This plate closes the front of a servo motor and clamps the front bearing's outer ring. All heights are from the bearing's front face, z = 0, forward positive.

The bearing is 40 mm across; touch it only outside 31 mm diameter. It stands in a flange recess 58.4 mm across with its floor at z = -1.75. The recess has three M2.5 threads on a 51 mm circle, at 30°, 150° and 270°. The screws are 5 mm long, with heads 5 mm across and 2.1 high, and should enter by about 3 mm. A circlip on the shaft turns between z = 0 and 1.1 and reaches 24 mm diameter. The 17 mm shaft turns through the middle.

Nothing may stand above z = 3, where the customer's machine begins. The bearing pushes forward with up to 108 N. The plate must come off for service without prying. Indoor air, some splashes; 20,000 a year.

A round part with steps on both sides is quick to turn from bar. I use free-cutting steel, zinc plated against splashes.

The plate is 58 mm across and 3.8 mm thick, with a 0.3 mm raised centre. Its underside has a 40.1 mm recess, 1.5 mm deep, which centres it on the bearing and presses on the outer ring. The rim then hangs 0.25 mm above the flange, so tightening the screws really clamps the ring. A second recess, 31 mm across and 1.6 mm deep, gives the circlip 0.5 mm of room above it.

The bore is 18.6 mm, a 0.8 mm gap round the shaft. Screw heads lie in counterbores with 1.6 mm of steel beneath. Two M3 holes 36 mm apart stand over the outer ring, so screws driven into them jack the plate off. The highest point is z = 2.6.

CAD program (build123d, mm):

```python
"""Front plate. Here z = 0 is the underside of its rim, which lies 1.5 mm behind the bearing's front face; forward is positive."""

import math
from build123d import *

LEAD = 0.3  # lead-in chamfers
SMALL_CLEAR = 2.9
SMALL_HEAD = 5.4
PLATE_D = 58
PLATE_T = 3.8
PLATE_BORE = 18.6
PLATE_BOSS_D, PLATE_BOSS_H = 44, 0.3
PLATE_SUNK = 1.5
PLATE_CIRCLE, PLATE_SEAT, JACK_SPAN, JACK, JACK_SINK = 51, 1.6, 36, 3, 3.8
CLIP_ROOM_D, CLIP_ROOM_H = 31, 1.6
FRONT_OD = 40


def polar(radius, angle):
    return radius * math.cos(math.radians(angle)), radius * math.sin(math.radians(angle))


PLATE_SCREWS = [polar(PLATE_CIRCLE / 2, a) for a in (30, 150, 270)]
JACKS = [(-JACK_SPAN / 2, 0), (JACK_SPAN / 2, 0)]


def half_section(points, rounds=(), radius=1):
    """A closed (radius, z) outline to revolve; the corners numbered in rounds get the radius."""
    with BuildSketch(Plane.XZ) as section:
        Polygon(*points, align=None)
        if rounds:
            fillet([v for v in section.vertices() if any(math.dist((v.X, v.Y), points[k]) < 1e-4 for k in rounds)], radius)
    return section.sketch


PLATE_TOP = [(PLATE_BOSS_D / 2, PLATE_T + PLATE_BOSS_H), (PLATE_BOSS_D / 2 + PLATE_BOSS_H, PLATE_T), (PLATE_D / 2 - LEAD, PLATE_T), (PLATE_D / 2, PLATE_T - LEAD)]
PLATE_INSIDE = [(FRONT_OD / 2 + 0.05 + LEAD, 0), (FRONT_OD / 2 + 0.05, LEAD), (FRONT_OD / 2 + 0.05, PLATE_SUNK), (CLIP_ROOM_D / 2, PLATE_SUNK),
                (CLIP_ROOM_D / 2, PLATE_SUNK + CLIP_ROOM_H), (PLATE_BORE / 2, PLATE_SUNK + CLIP_ROOM_H), (PLATE_BORE / 2, PLATE_T + PLATE_BOSS_H)]

with BuildPart() as plate:
    revolve(half_section([*PLATE_TOP, (PLATE_D / 2, LEAD), (PLATE_D / 2 - LEAD, 0), *PLATE_INSIDE]), Axis.Z)
    with Locations(*[(x, y, PLATE_T) for x, y in PLATE_SCREWS]):
        CounterBoreHole(SMALL_CLEAR / 2, SMALL_HEAD / 2, PLATE_T - PLATE_SEAT)
    with Locations(*[(x, y, PLATE_T + PLATE_BOSS_H) for x, y in JACKS]):
        CounterSinkHole(JACK / 2, JACK_SINK / 2, counter_sink_angle=90)  # M3: screws in them push the plate off

result = plate.part
```
